With the filters off, a hand can reach down to the blower inlets of a mobile fume extractor, so each 100 mm inlet in its mounting plate needs a guard that stops fingers and stray 4 mm carbon granules yet passes 400 m³/h with little loss. From the inlet's centre, the plate has holes for 4 mm rivets at (±65, ±38) mm, and the heads of M5 bolts, 9.5 mm across, at (±62.2, ±62.2) mm must stay clear; over one of the three blowers a 4 mm brass measuring tube comes up on the inlet's axis and is soldered to the guard. The air is dry and filtered, and three guards a machine make 900 a year.

A flat grille over the inlet, two thirds open, would have only about 5,200 mm² of slots. This guard is a basket, 106 mm square and 50 mm high, with slots in its roof and all four walls: 42 of 3 × 42 mm and 84 of 3 × 36 mm, 14,400 mm² together. The air passes them at 0.111 / 0.0144 = 7.7 m/s, nearly three times slower than through the flat grille.

The slots are 3 mm wide, too narrow for a finger or a 4 mm granule. A 9 mm land across the roof leaves metal for the tube's 4.2 mm hole. Where no tube is fitted that hole would stay open, and a 4 mm granule could just pass it, so only the guard that takes the tube has it. The other two in each machine, 600 a year, are cut from a second pattern, with a whole land. The program draws the guard for the tube; with `PROBED = False` it draws the other.

It is laser cut and bent from 1.21 mm galvanised sheet, left unpainted so that the tube can be soldered. Two walls end in 20 mm feet for the rivets. The other two stop 0.25 mm above the plate, so the feet seat first. The bolt heads stay 7 mm clear of the feet.

The model, in FreeCAD:

```python
"""Inlet guard. A slotted basket over an inlet, with a foot turned out on two walls. Its 14,400 mm2 lose 75 Pa at 400 m3/h.
It is drawn upside down: the origin lies on the inlet's axis, in the roof's outer face, and the feet meet the plate at z = 50."""

import math

import FreeCAD as App
import Part
from FreeCAD import Vector

SHEET = 1.21  # 18 gauge
BEND = 2 * SHEET
SEAM = 0.25  # how far a wall's ends stand back at the corners, and the plain walls above the plate
RIVET_HOLE = 4.1
GUARD_W, GUARD_H, GUARD_FOOT, GUARD_RIVET_GRID = 106, 50, 20, (130, 76, 2, 2)
GUARD_SLOT, GUARD_PITCH, GUARD_SLOTS = 3, 4.5, 21  # too narrow for a finger or a 4 mm granule
ROOF_SLOT_L, ROOF_LAND, WALL_SLOT_L = 42, 9, 36
PROBE_HOLE = 4.2
PROBED = True  # False for the two guards in each machine that take no tube: a 4 mm granule could pass the open hole


def grid(pitch_x, pitch_y, columns, rows):
    return [Vector((i - (columns - 1) / 2) * pitch_x, (k - (rows - 1) / 2) * pitch_y, 0) for i in range(columns) for k in range(rows)]


def profile(corners):
    """A face in the XZ plane; a corner is (x, z), or (x, z, radius) for a rounded right angle."""
    points = [Vector(corner[0], 0, corner[1]) for corner in corners]
    rounds = []
    for i, corner in enumerate(corners):
        p = points[i]
        radius = corner[2] if len(corner) == 3 else 0
        before = (points[i - 1] - p).normalize() * radius
        after = (points[(i + 1) % len(points)] - p).normalize() * radius
        middle = p + (before + after) * (1 - math.sqrt(0.5))
        rounds.append((radius, p + before, middle, p + after))
    edges = []
    for i, (radius, start, middle, end) in enumerate(rounds):
        if radius:
            edges.append(Part.Arc(start, middle, end).toShape())
        following = rounds[(i + 1) % len(rounds)][1]
        if (following - end).Length > 1e-6:
            edges.append(Part.makeLine(end, following))
    return Part.Face(Part.Wire(edges))


def fold(corners, width):
    """A folded strip on the +x side, centred on the XZ plane."""
    strip = profile(corners).extrude(Vector(0, width, 0))
    return strip.translated(Vector(0, -width / 2, 0))


flat = GUARD_W - 2 * BEND
wall = flat - 2 * SEAM
outside = GUARD_W / 2
inside = outside - SHEET

plate = Part.makeBox(flat, flat, SHEET, Vector(-flat / 2, -flat / 2, 0))
plain_wall = fold(
    [
        (flat / 2, 0),
        (outside, 0, BEND),
        (outside, GUARD_H - SEAM),
        (inside, GUARD_H - SEAM),
        (inside, SHEET, SHEET),
        (flat / 2, SHEET),
    ],
    wall,
)
foot_wall = fold(
    [
        (flat / 2, 0),
        (outside, 0, BEND),
        (outside, GUARD_H - SHEET, SHEET),
        (outside + GUARD_FOOT, GUARD_H - SHEET),
        (outside + GUARD_FOOT, GUARD_H),
        (inside, GUARD_H, BEND),
        (inside, SHEET, SHEET),
        (flat / 2, SHEET),
    ],
    wall,
)
walls = [
    shape.rotated(Vector(0, 0, 0), Vector(0, 0, 1), angle)
    for shape, angle in ((foot_wall, 0), (plain_wall, 90), (foot_wall, 180), (plain_wall, 270))
]
guard = plate.multiFuse(walls).removeSplitter()

# roof slots, probe hole and rivet holes
openings = [
    Part.makeBox(GUARD_SLOT, ROOF_SLOT_L, SHEET, p - Vector(GUARD_SLOT / 2, ROOF_SLOT_L / 2, 0))
    for p in grid(GUARD_PITCH, ROOF_SLOT_L + ROOF_LAND, GUARD_SLOTS, 2)
]
if PROBED:
    openings.append(Part.makeCylinder(PROBE_HOLE / 2, SHEET))
openings += [
    Part.makeCylinder(RIVET_HOLE / 2, SHEET, p + Vector(0, 0, GUARD_H - SHEET))
    for p in grid(*GUARD_RIVET_GRID)
]
guard = guard.cut(openings)

# wall slots, each through two opposite walls
slot_z = (GUARD_H - WALL_SLOT_L) / 2
slots = [
    Part.makeBox(GUARD_SLOT, 2 * GUARD_W, WALL_SLOT_L, p + Vector(-GUARD_SLOT / 2, -GUARD_W, slot_z))
    for p in grid(GUARD_PITCH, 0, GUARD_SLOTS, 1)
]
guard = guard.cut(slots)
guard = guard.cut([slot.rotated(Vector(0, 0, 0), Vector(0, 0, 1), 90) for slot in slots])

result = guard
Part.show(result)
```
